One shaft takes the drive to a rice feeder through two slipping gears, and holds the knob that sets how hard they slip. It turns at 10 rpm, dry behind the rear bearing. Needed: 300 a year.

Stations in mm behind the rear face of the front bearing:

- Front bearing, 608 (8 bore), from -7 to 0; a wall stands at -12.5.
- Pinion, 8 bore, from 0 to 18.5, with a 3 mm cross pin at 14.5.
- Rear bearing, 608, from 23 to 30.
- Clutch stack from 33.5 to 60.5: its gears run free on 8 mm, and its plates must turn with the shaft. Their holes are 8.2, with a flat 3.1 from the axis. The shaft stops the first plate.
- A sleeve, 8.2 bore, and a spring of up to 73 N follow.
- Knob, M6 thread, 14 long: its front face must stop at 86, its rear face at 107.5.
- Torque up to 0.52 N m.

Torque is small, so the order in which pieces slide on governs the shape. 303 bar is turned, then milled and cross-drilled.

A collar, 9.98 across, fills the 4.5 between pinion and rear bearing and locates both. The pinion and front bearing go on from the front, over 8.009; everything else goes on from the rear.

A flat, 3 from the axis, runs from 33.5 to 86. It keys the plates, and its blind front end is the shoulder that takes the spring's 73 N. The gears turn on the round that is left, 7.98 across.

At 86 the shaft steps down to 4.6 and then to the M6 thread. That step stops the knob before it can lock the clutch. An E-clip in a 4 mm groove at 107.5 keeps the knob from coming off. The shaft is 118 long.

CAD program (build123d, mm):

```python
"""Clutch shaft. The flat keys the clutch plates, and its front end is their shoulder; the step down to the thread stops the knob.

Its origin is the front tip, with z to the rear; the rear face of the front bearing, from which the brief counts, is at z = 7.5.
The names in _Y are places along the whole machine, where that face is SHOULDER_Y."""

from build123d import *

BACK_PLATE_Y = 79
BACK_PLATE_T = 8
SHEET = 1.2
BULKHEAD_Y = BACK_PLATE_Y + BACK_PLATE_T
CARRIER_Y, CARRIER_T = BULKHEAD_Y + SHEET, 12
GAP_Y, GAP = CARRIER_Y + CARRIER_T, 24
REAR_Y, REAR_T = GAP_Y + GAP, 8
BAY_Y = REAR_Y + REAR_T
FACE = 8
PINION_FACE = 10
HUB_D = 20
HUB_L = 8
PIN_D = 3
SHAFT_D = 8
COLLAR_SHAFT_D = 10
SEAT_PLAY = 0.02
SEAT_GRIP = 0.009
SEAT_RAMP = 0.4
BEARING_608 = (8, 22, 7)
BEARING_PROUD = 0.5
SHOULDER_Y, REAR_SHOULDER_Y = GAP_Y + BEARING_PROUD, REAR_Y - BEARING_PROUD
PINION_L = BEARING_PROUD + PINION_FACE + HUB_L
HUB_END_Y = SHOULDER_Y + PINION_L
TRAIN_PIN_Y = HUB_END_Y - HUB_L / 2
PLATE_T = 2
LINING_T = 1
CLUTCH_FLAT = 3
RECESS = 1.5
UPPER_Y = BAY_Y + 3.5
CLUTCH_Y = UPPER_Y + RECESS - LINING_T - PLATE_T
LOWER_Y = UPPER_Y + FACE + HUB_L
LOWER_CLUTCH_Y = UPPER_Y + FACE + 2 * (LINING_T - RECESS) + PLATE_T
LINING_YS = (CLUTCH_Y + PLATE_T, UPPER_Y + FACE - RECESS, LOWER_CLUTCH_Y + RECESS - LINING_T, LOWER_Y + FACE - RECESS)
PLATE_YS = (CLUTCH_Y, LINING_YS[1] + LINING_T, LINING_YS[3] + LINING_T)
SLEEVE_Y = PLATE_YS[2] + PLATE_T
SLEEVE_FLOOR = 1.5
SPRING_L = 26.5
SPRING_Y = SLEEVE_Y + SLEEVE_FLOOR
MARK_PITCH = 2.5
KNOB_Y = SPRING_Y + SPRING_L
KNOB_L = 14
CLIP_Y = KNOB_Y + KNOB_L + 2 * MARK_PITCH
KNOB_STOP_Y = KNOB_Y - MARK_PITCH
CLUTCH_THREAD_Y, CLUTCH_END_Y = KNOB_STOP_Y + 2, CLIP_Y + 3


def rounded(corners):
    """A polygon of (x, y) or (x, y, radius) corners."""
    with BuildSketch() as outline:
        with BuildLine():
            Polyline([c[:2] for c in corners], close=True)
        make_face()
        for x, y, radius in (c for c in corners if len(c) == 3):
            fillet(outline.vertices().sort_by_distance((x, y, 0))[0], radius)
    face = outline.sketch.face()
    return Sketch([face if face.normal_at().Z > 0 else -face])


def section(profile):
    """The half section of a turned piece from its (radius, z) corners."""
    return Plane.XZ * rounded(profile)


def stepped(*steps, start=0, bore=0, edge=0.4):
    """The (radius, z) corners of a turned piece from its (diameter, end z) steps, with both ends and the bore chamfered and a ramp up to each seat."""
    corners, z = [], start
    for k, (d, end) in enumerate(steps):
        lead_in = lambda other: SEAT_RAMP * any(0 < size - d < 0.3 for size, _ in other)
        corners, z = corners + [(d / 2, z + lead_in(steps[:k][-1:])), (d / 2, end - lead_in(steps[k + 1:k + 2]))], end
    (r0, z0), (r1, z1) = corners[0], corners[-1]
    outside = [(r0 - edge, z0), (r0, z0 + edge), *corners[1:-1], (r1, z1 - edge), (r1 - edge, z1)]
    r = bore / 2
    return [(r + edge, z0), *outside, (r + edge, z1), (r, z1 - edge), (r, z0 + edge)] if bore else [(0, z0), *outside, (0, z1)]


def turned(profile, cross_holes=()):
    """A turned piece with (diameter, z) holes across it along y."""
    with BuildPart() as piece:
        revolve(section(profile), Axis.Z)
        for d, z in cross_holes:
            with Locations((0, 0, z)):
                Cylinder(d / 2, 2 * HUB_D, rotation=(90, 0, 0), mode=Mode.SUBTRACT)
    return piece.part


def shaft_profile(tip, *steps):
    """A shaft from its tip through (diameter, end) steps at the product's y; its origin is the tip."""
    return stepped(*[(d, y - tip) for d, y in steps])


SEAT_D, SLIP_D, MIDDLE_D = SHAFT_D + SEAT_GRIP, SHAFT_D - SEAT_PLAY, COLLAR_SHAFT_D - SEAT_PLAY
REAR_SEAT_Y = REAR_SHOULDER_Y + BEARING_608[2] + 0.5
CLUTCH_TIP_Y = SHOULDER_Y - BEARING_608[2] - 0.5
CLUTCH_SHAFT = shaft_profile(CLUTCH_TIP_Y, (SEAT_D, HUB_END_Y), (MIDDLE_D, REAR_SHOULDER_Y), (SEAT_D, REAR_SEAT_Y), (SLIP_D, KNOB_STOP_Y),
                             (4.6, CLUTCH_THREAD_Y), (6, CLIP_Y), (4, CLIP_Y + 0.75), (6, CLUTCH_END_Y))
CLUTCH_SHAFT_HOLES = [(PIN_D, TRAIN_PIN_Y - CLUTCH_TIP_Y)]

with BuildPart() as shaft:
    add(turned(CLUTCH_SHAFT, CLUTCH_SHAFT_HOLES))
    with Locations((CLUTCH_FLAT, 0, CLUTCH_Y - CLUTCH_TIP_Y)):
        Box(SHAFT_D, SHAFT_D, KNOB_STOP_Y - CLUTCH_Y, align=(Align.MIN, Align.CENTER, Align.MIN), mode=Mode.SUBTRACT)

result = shaft.part
```
